The hook block of an 8 t crane has two upright cheek plates with a rope sheave outside each. This part ties the cheeks together at the block's edge; one is needed at each end.

Datum: the sheaves' axis, midway between the cheeks.

- The cheeks are 12.7 mm thick, with inner faces 164.5 mm apart. Their edges stand about 250 mm from the axis.
- An axle of 82 mm crosses at the datum; nothing else lies between the cheeks at axle height.
- Each of four rope falls pulls 20 kN and leans up to 2.6°, toward the middle at one end of the block and outward at the other.
- At one end the part also carries a cable guide with an M20 stud, 25 mm long, at mid-width.
- The block gets knocked and may lie on slack ropes.
- 24 a year.

Each leaning rope pushes sideways with about 20 × sin 2.6° = 0.9 kN. That presses the cheeks together at one end and draws them apart at the other, which is a light load. Knocks try to rack the cheeks, and the length of the joint resists that, so the part is a wide flat set on edge: 178 mm along the cheek and 19 mm thick. It is welded to both cheeks.

Its length is the gap itself, 164.5 mm. Two square saw cuts therefore set the cheeks parallel and at the right distance during welding.

The thickness suits the stud as well: an M20 thread through 19 mm engages for nearly its own diameter, and the stud's last 6 mm stand free inside. Both ends of the block get the tapped hole, though only one uses it, so there is a single part to saw, drill and keep. S355 matches the cheeks for welding.

The model, in build123d:

```python
"""Block side. It lies along z from one cheek's inner face, x is upright and y points out of the block.
The middle of its section stands 232 out from the sheaves' axis and 25 above it."""

import math
from collections import namedtuple
from itertools import groupby
from build123d import *

BACK = Vector(0, 1, 0)
FRONT = -BACK
ON_BASE = (Align.CENTER, Align.CENTER, Align.MIN)
Section = namedtuple("Section", "type w h wall r", defaults=(0, 0, 0))
Bore = namedtuple("Bore", "at along d depth tapped blind reamed", defaults=(False, False, False))


def tan(angle):
    return math.tan(math.radians(angle))


def cross_bores(points, d, face, thick, tapped=False):
    """Holes through the wall of a bar that lies along z, from its face at y = face."""
    return [Bore((x, face, z), FRONT, d, thick, tapped) for x, z in points]


INCH = 25.4
T3 = 3.04
T13 = 12.7
T19 = 19.05
PITCH = {3: 0.5, 6: 1, 8: 1.25, 10: 1.5, 12: 1.75, 16: 2, 20: 2.5, 22: 1.5, 24: 3, 45: 4.5}
SHEAVE_PITCH = 250  # between the middles of the two sheaves
SHEAVE_BEARING_WIDE = 54
SHEAVE_STACK = SHEAVE_BEARING_WIDE + 2 * T3
BLOCK_INSIDE = (SHEAVE_PITCH - SHEAVE_STACK) / 2 - T13
BLOCK_SIDE = Section("rect", 7 * INCH, T19)
BLOCK_SIDE_HOLE = cross_bores([(0, BLOCK_INSIDE)], 20, T19 / 2, T19, True)


def outline(section):
    """The sketch of a stock section."""
    kind, w, h, wall, r = section
    with BuildSketch() as sketch:
        if kind == "rect":
            Rectangle(w, h)
        elif kind == "tube":
            Circle(w / 2)
            Circle(w / 2 - wall, mode=Mode.SUBTRACT)
        elif kind == "box":
            RectangleRounded(w, h, r)
            RectangleRounded(w - 2 * wall, h - 2 * wall, r - wall, mode=Mode.SUBTRACT)
        elif kind == "angle":
            Polygon((0, 0), (w, 0), (w, wall), (wall, wall), (wall, h), (0, h), align=None)
        else:
            Rectangle(w, h, align=(Align.CENTER, Align.MIN))
            with Locations((0, wall)):
                Rectangle(w - 2 * wall, h, align=(Align.CENTER, Align.MIN), mode=Mode.SUBTRACT)
    return sketch.sketch


def drill(holes):
    """Threads stand at their major diameter; a blind one has three pitches of core hole under it. A blind reamed hole ends in the drill's cone."""
    for (d, depth, threaded, blind, reamed), alike in groupby(holes, lambda hole: hole[2:]):
        with Locations(*(Plane(Vector(hole.at), z_dir=hole.along) for hole in alike)):
            Cylinder(d / 2, depth, align=ON_BASE, mode=Mode.SUBTRACT)
            if threaded and blind:
                Cylinder((d - PITCH[d]) / 2, depth + 3 * PITCH[d], align=ON_BASE, mode=Mode.SUBTRACT)
            if reamed and blind:
                with Locations((0, 0, depth)):
                    Cone(d / 2, 0, d / 2 / tan(59), align=ON_BASE, mode=Mode.SUBTRACT)


section = BLOCK_SIDE
length = 2 * BLOCK_INSIDE
holes = BLOCK_SIDE_HOLE

with BuildPart() as part:
    extrude(outline(section), length)
    drill(holes)

result = part.part
```
